A robot has a front lamp at each side, lit by an LED strip. This part is the lamp's glowing body, 1,000 a year; one design should serve left and right. Sizes in mm: x outward from the centreline, y forward of the screw line, z up from the shelf it stands on.
- Deck underside at z = 14.6. The shelf, at z = 0, lies under the lamp's inner part only; the rest of the underside faces the ground.
- Two M3 screws pass down into the shelf at x = 97 and 116, y = 0; their heads are 1.7 high.
- The nose panel rises to the deck only out to x = 80, beside the lamp's inner end. From there to x = 141 its top edge lies at z = -1, under the lamp's front wall.
- The deck's front edge above is at y = 22 out to x = 138, then runs back to y = 12 at x = 174. The lamp should stay under it or close to it.
- LED strip: 62.5 × 10 × 2.2, sealed, self-adhesive, 1 W, with two leads that come in from behind near the inner end. On the right lamp, two more go out there to feed the left one.
- Even white light forward, no visible dots. Sun and rain.

Even light calls for a diffusing wall with some distance behind it. I mould it in opal acrylic, which keeps its colour in the sun.

The part is a closed wall, 2 mm thick and 12 mm high, round a chamber. The strip sticks to the inside of the back wall and shines forward across up to 14 mm of air before it meets the front wall. The outer end slants back under the deck's edge. The strip reaches out to x = 160, so the slant must not go too far: with the outline's front corner at x = 168 set back to y = 6, only 1.4 mm of air would be left there, and the light would be neither even nor free of dots. I put that corner at y = 14, level with the deck's edge, which leaves 7.5 mm of air. Single LEDs could still show as dots across that, so I ask the electrical designer for a strip of the COB kind in the same size, which shines as one unbroken band.

The deck covers the chamber's top, its underside faces the shelf or the ground, and the strip is sealed, so the chamber is open at both. That makes the mould a plain two-plate one with 0.5° of draft, and the same lens turned upside down fits the other side. Two 7.4 mm bosses on the back take the screws outside the chamber, where they cast no shadow. A notch 7 mm wide and 4.5 mm high lets the leads in. The gate goes on the inner end, beside the nose.

Between the front wall's top and the deck the lens leaves 2.6 mm, through which a person standing about 3 m ahead would see the bare strip. So I ask the deck's designer for a black closed-cell sponge tape, 10 mm wide and 3 mm thick, under the deck along its front edge, over the whole length of the lamp. The front wall presses 0.4 mm into it.

The part in CadQuery (millimetres):

```python
"""Lamp lens. A thin opal wall round a chamber; the strip sits on its back wall and shines forward.

x and z are the brief's. Forward is -y here, and the screw line lies at y = -269.
"""

import math
import cadquery as cq

FREE = {2.5: 2.9, 3: 3.4, 4: 4.5, 5: 5.5, 6: 6.6}  # clearance holes
LAMP_T = 12  # the deck's sponge tape closes the gap above
LAMP_WALL = 2
LAMP_DRAFT = 0.5
LAMP_INNER_X, LAMP_BACK_Y = 81.5, -271.5
LAMP_OUTLINE = [(LAMP_INNER_X, -292), (138.5, -292), (168, -283), (168, LAMP_BACK_Y), (LAMP_INNER_X, LAMP_BACK_Y)]  # the front follows the deck's edge
LAMP_SCREWS, LAMP_BOSS = [(97, -269), (116, -269)], 7.4
LAMP_NOTCH, LAMP_NOTCH_X = (7, 4.5), 88.5  # for the leads


def tan(degrees):
    return math.tan(math.radians(degrees))


def lamp_plan(outline, front_radius, corner_radius):
    return (
        cq.Sketch()
        .face(outline)
        .vertices(cq.selectors.NearestToPointSelector((*LAMP_OUTLINE[1], 0)))
        .fillet(front_radius)
        .reset()
        .vertices("<X or >X")
        .fillet(corner_radius)
        .reset()
    )


outline = cq.Wire.makePolygon([cq.Vector(x, y, 0) for x, y in LAMP_OUTLINE], close=True)


def lamp_hollows():
    """The light chamber, the leads' notch and the screw holes"""
    inner = outline.offset2D(-LAMP_WALL, "intersection")[0]
    chamber = (
        cq.Workplane("XY")
        .placeSketch(lamp_plan(inner, 12 - LAMP_WALL, 0.8))
        .extrude(LAMP_T, taper=LAMP_DRAFT)
    )
    notch = (
        cq.Workplane("XY")
        .center(LAMP_NOTCH_X, LAMP_BACK_Y - LAMP_WALL / 2)
        .rect(LAMP_NOTCH[0], 2 * LAMP_WALL)
        .extrude(LAMP_NOTCH[1], taper=3)
    )
    screws = (
        cq.Workplane("XY")
        .pushPoints(LAMP_SCREWS)
        .circle(FREE[3] / 2 + LAMP_T * tan(LAMP_DRAFT))
        .extrude(LAMP_T, taper=LAMP_DRAFT)
    )
    return chamber, notch, screws


sole = (
    lamp_plan(outline, 12, 1)
    .push(LAMP_SCREWS)
    .circle(LAMP_BOSS / 2)
    .reset()
    .clean()
    .vertices(
        cq.selectors.BoxSelector(
            (LAMP_SCREWS[0][0] - LAMP_BOSS / 2, LAMP_BACK_Y - 0.5, -1),
            (LAMP_SCREWS[-1][0] + LAMP_BOSS / 2, LAMP_BACK_Y + 0.5, 1),
        )
    )
    .fillet(0.8)
    .reset()
)

lens = cq.Workplane("XY").placeSketch(sole).extrude(LAMP_T, taper=LAMP_DRAFT)
for hollow in lamp_hollows():
    lens = lens.cut(hollow)

result = lens
```
